We need the vibrating top of a mandolin, 300 a year. Distances run from its fold line, positive toward the neck. It sits inside a rim up to 204 mm wide, reaching from 108 mm behind the fold to the neck joint at 192 mm. Behind the fold the rim drops by 7 degrees and will be planed to suit the top's curve.

Eight strings pull tail and neck together with 480 N, and a loose bridge, its foot from 5.7 to 11.7 mm, presses down with up to 90 N. Braces support the top at 16, 62 and 124 mm. The neck's dovetail rises through the front edge, 10 mm wide at the root and flaring 10 degrees a side over 27 mm.

A butterfly-shaped pick guard and an oval ring, both 0.8 mm thick, lie flush in the surface. The ring measures 78 x 48 mm inside, centred at 92 mm, and frames the soundhole. Rooms vary from dry to damp.

Spruce is stiff for its weight, which a top driven by thin strings needs. Two matched boards are jointed and glued flat, then creased hot as one piece. At 2.8 mm thick and 90 mm inner radius, the crease strains the faces by 1.4/91.4 = 1.5%. Its curve ends just behind the bridge's foot, so the bridge stands on a flat.

The blank is creased oversize, and then every edge is routed. The soundhole is a 70 x 40 mm oval of four arcs, which leaves about 4 mm of spruce between its edge and the ring's groove. Guard and ring share one pocket, 0.8 mm deep, with 2 mm of wood left below and a 0.1 mm glue gap. The slot for the dovetail is 0.3 mm larger all round, so the top drops over it freely.

The board is flat across. Sag under the bridge is left to the braces and has to be tested.

The part in CadQuery (millimetres):

```python
"""Soundboard."""

import cadquery as cq
from math import cos, radians, sin, tan

CANT, TOP_T = 7, 2.8  # the crease's angle and the top's thickness; it is flat across
CREASE_R = 90  # 32 thicknesses, which hot spruce bears; the shop cannot score a board before it bends it
HEEL_Y = 192  # where the neck meets the body
HOLE_Y, HOLE_L, HOLE_W, HOLE_END_R = 92, 70, 40, 15.5
RING_IN, RING_OUT = 4, 6  # from the soundhole's edge
INLAY_T, GLUE = 0.8, 0.1  # depth of the inlays and the gap round them
TAIL, TAIL_FLAT, LAND = 110, 7, 4  # cant to tail, and the straights before and between the bends
BENDS = [(110, 14), (85, 68), (195, 24), (280, 19)]  # radius and angle, from tail to neck
RISE = 29  # from the axis up to the cant
WALL = 1.6
TENON_W, TENON_L, TENON_DROP, TENON_R, TENON_FLARE = 10, 27, 12, 3.5, 10  # the neck's dovetail
GUARD_TIP = (0, 18.5, 1.5)
WING = [(4.5, 21.5, 6), (7, 26.5, 0.5), (10.5, 20, 8), (39, 20, 6), (42.5, 35, 9), (54, 39, 9),
        (57.5, 48.5, 15), (61, 55, 15), (61, 75.5, 5.5), (48, 75.5, 16), (34, 68.5, 0.5), (28, 77, 0)]
HEEL = HEEL_Y * cos(radians(CANT))  # along the bowl's axis
BOWL = cq.Location((0, 0, 0), (1, 0, 0), CANT) * cq.Location((0, 0, -RISE))
FAR = 400  # reach of the trimming solids, past every piece


def plan():
    """Half of the bowl's outline inside the staves, from the middle of the tail to the heel."""
    x, y, heading = TAIL_FLAT, WALL - TAIL, 0
    half = cq.Workplane("XY").moveTo(0, y).lineTo(x, y)
    for bend in BENDS:
        r = bend[0] - WALL
        cx, cy = x - r * sin(radians(heading)), y + r * cos(radians(heading))
        middle = radians(heading + bend[1] / 2)
        heading += bend[1]
        along = radians(heading)
        x, y = cx + r * sin(along), cy - r * cos(along)
        half = half.threePointArc((cx + r * sin(middle), cy - r * cos(middle)), (x, y))
        run = (HEEL - y) / sin(along) if bend is BENDS[-1] else LAND
        x, y = x + run * cos(along), y + run * sin(along)
        half = half.lineTo(x, y)
    return half.lineTo(0, HEEL).close()


def creased_sheet():
    """The top seen from the side, drawn out past the body all round."""
    outer = CREASE_R + TOP_T
    start = outer * tan(radians(CANT / 2))

    def bend(r, angle):
        return (start - r * sin(radians(angle)), r * cos(radians(angle)) - outer)

    return (
        cq.Workplane("YZ")
        .moveTo(FAR, 0)
        .lineTo(start, 0)
        .threePointArc(bend(outer, CANT / 2), bend(outer, CANT))
        .polarLine(FAR, 180 + CANT)
        .polarLine(TOP_T, CANT - 90)
        .polarLine(FAR, CANT)
        .threePointArc(bend(CREASE_R, CANT / 2), (start, -TOP_T))
        .lineTo(FAR, -TOP_T)
        .close()
        .extrude(FAR, both=True)
    )


def oval(grow=0):
    """The soundhole's four arcs, grown by this much."""
    x, sag = HOLE_L / 2 - HOLE_END_R, HOLE_W / 2 - HOLE_END_R
    reach = (HOLE_END_R + grow) / (x * x + sag * sag)
    mx, my = x + 2 * x * sag * reach, (x * x - sag * sag) * reach
    end, side = HOLE_L / 2 + grow, HOLE_W / 2 + grow
    return (
        cq.Workplane("XY", origin=(0, HOLE_Y, 0))
        .moveTo(mx, my)
        .threePointArc((0, side), (-mx, my))
        .threePointArc((-end, 0), (-mx, -my))
        .threePointArc((0, -side), (mx, -my))
        .threePointArc((end, 0), (mx, my))
        .close()
    )


def rounded(corners):
    """A closed outline through corners given as x, y and radius."""
    outline = cq.Wire.makePolygon([(x, y, 0) for x, y, _ in corners], close=True)
    for x, y, radius in corners:
        if radius:
            corner = cq.Workplane(obj=outline).vertices(cq.selectors.NearestToPointSelector((x, y, 0)))
            outline = outline.fillet2D(radius, corner.vals())
    return cq.Workplane(obj=outline).toPending()


def butterfly():
    return rounded([GUARD_TIP, *WING, *[(-x, y, r) for x, y, r in reversed(WING)]])


def pocket():
    """The recess for guard and ring."""
    return (
        butterfly()
        .offset2D(GLUE, "intersection")
        .extrude(INLAY_T, both=True)
        .union(oval(RING_OUT + GLUE).extrude(INLAY_T, both=True))
        .cut(oval(RING_IN - GLUE).extrude(INLAY_T, both=True))
    )


def tenon(grow=0):  # a dovetail, which drops into the neck block from above
    root = TENON_W / 2 + grow
    half = [(root + TENON_L * tan(radians(TENON_FLARE)), -TENON_L - grow, TENON_R), (root, 0, TENON_R),
            (root + 2 * TENON_R, 0, 0), (root + 2 * TENON_R, TENON_L / 2, 0)]
    outline = rounded([*half, *[(-x, y, r) for x, y, r in reversed(half)]])
    return outline.extrude(2 * RISE).translate((0, HEEL, -TENON_DROP))


def make_soundboard():  # the centre joint is not drawn
    """Two matched boards, jointed and glued flat, then creased at the cant as one."""
    bowl = plan().extrude(2 * RISE).mirror("YZ", union=True).cut(tenon(3 * GLUE))
    past_heel = cq.Workplane("XZ", origin=(0, HEEL_Y, 0)).rect(FAR, FAR).extrude(-FAR)
    return (
        cq.Workplane(obj=bowl.val().moved(BOWL))
        .intersect(creased_sheet())
        .cut(past_heel)
        .cut(oval().extrude(TOP_T, both=True))
        .cut(pocket())
    )


result = make_soundboard()
```
